A crossed roller bearing carries the output of a robot joint, and its outer ring must be held in the front plate. Please design what holds it.

Measured rearward from the output face, the bearing lies at 5 to 13 mm, its outer ring against a shoulder of the plate at 13 mm. Its outer ring is 66 mm across with a 58.2 mm bore, and may be touched only outside 60.5 mm. Bearings come up to 0.12 mm narrow and must still be gripped.

The plate has a 79 mm recess with its floor at 5.25 mm, and eight M3 threads on a 72 mm circle, the first at 22.5°. A nut 59.9 mm across turns in front of the inner ring, from 1 to 5 mm. The limb sweeps past at 0 mm, so stay behind it. At the output face the limb pulls outward with 300 N and sideways with 500 N, which tilts the bearing with 4.5 N m.

The ring has to press on the bearing and never bottom in its recess. Its rear face lies at 5 mm, 0.25 mm above the floor; with the narrowest bearing 0.13 mm is still left.

That gap means the screws pull 3 mm outside the bearing's edge and try to bend the ring. I therefore make it of mild steel, 4 mm thick, turned from tube, parted off and zinc plated. The front face then lies at 1 mm, clear of the limb.

The bore is 60.5 mm, the bearing's own limit. It leaves 0.3 mm around the turning nut, a narrow gap that hinders dirt. The outside, 78.9 mm, drops into the recess with 0.1 mm of play. Eight countersunk holes keep the screw heads below the face. The pull comes to 300 / 8 = 38 N per screw and the tilt adds up to 4 x 4.5 / (8 x 0.072) = 31 N. The worst screw thus carries 69 N, so clamping rather than strength sets their number.

Tighten the screws crosswise to 0.4 N m. Each then clamps with about 0.4 / (0.2 x 0.003) = 670 N, which tips the ring's rim toward the floor by less than 0.1 mm. The 1.2 N m usual for M3 would treble that and could bottom the ring.

CAD program (FreeCAD, mm):

```python
"""Bearing retainer."""

from math import cos, hypot, radians, sin
import FreeCAD as App
import Part
from FreeCAD import Vector

LEAD = 0.3  # lead-in chamfer of seats and spigots
PLAY = 0.1
CLEAR = {2: 2.2, 2.2: 2.4, 2.5: 2.7, 3: 3.4, 4: 4.5}
SINK = {2.2: 4.2, 2.5: 4.9, 3: 5.7}
OUTER_LAND_D = 60.5
RETAINER_D, RETAINER_T = 79, 4  # steel, half as thick as the bearing is wide
RETAINER_M = 3
RETAINER_N = 8
RETAINER_PCD = 72
Z_CLAMP = 1  # front face of retainer and nut
Z_BEARING = Z_CLAMP + RETAINER_T


def polar(r, angle):
    return r * cos(radians(angle)), r * sin(radians(angle))


def circle_of(r, count, start=0):
    return [polar(r, start + k * 360 / count) for k in range(count)]


def chamfered(profile):
    """The (diameter, z) corners of a turned profile; a third number chamfers that corner."""
    points = []
    for k, (d, z, *edge) in enumerate(profile):
        if not edge:
            points.append((d, z))
            continue
        for near in (profile[k - 1], profile[(k + 1) % len(profile)]):
            share = edge[0] / hypot((near[0] - d) / 2, near[1] - z)
            points.append((d + (near[0] - d) * share, z + (near[1] - z) * share))
    return points


def turned(profile):
    """The half section of a turned piece, to be revolved about z."""
    points = [Vector(d / 2, 0, z) for d, z in chamfered(profile)]
    return Part.Face(Part.makePolygon(points + points[:1]))


def sleeve(bore, d, z0, z1, edge=LEAD):
    return [(bore, z0, edge), (d, z0, edge), (d, z1, edge), (bore, z1, edge)]


def countersunk(x, y, z, r, sink_r, depth):
    """The cutter of a 90 degree countersunk hole that goes up from z."""
    hole = Part.makeCylinder(r, depth, Vector(x, y, z))
    sink = Part.makeCone(sink_r, r, sink_r - r, Vector(x, y, z))
    return hole.fuse(sink)


RETAINER_SCREWS = circle_of(RETAINER_PCD / 2, RETAINER_N, 180 / RETAINER_N)
RETAINER = sleeve(OUTER_LAND_D, RETAINER_D - PLAY, Z_CLAMP, Z_BEARING)

retainer = turned(RETAINER).revolve(Vector(0, 0, 0), Vector(0, 0, 1), 360)
for x, y in RETAINER_SCREWS:
    retainer = retainer.cut(
        countersunk(x, y, Z_CLAMP, CLEAR[RETAINER_M] / 2, SINK[RETAINER_M] / 2, RETAINER_T)
    )

result = retainer.removeSplitter()
Part.show(result)
```
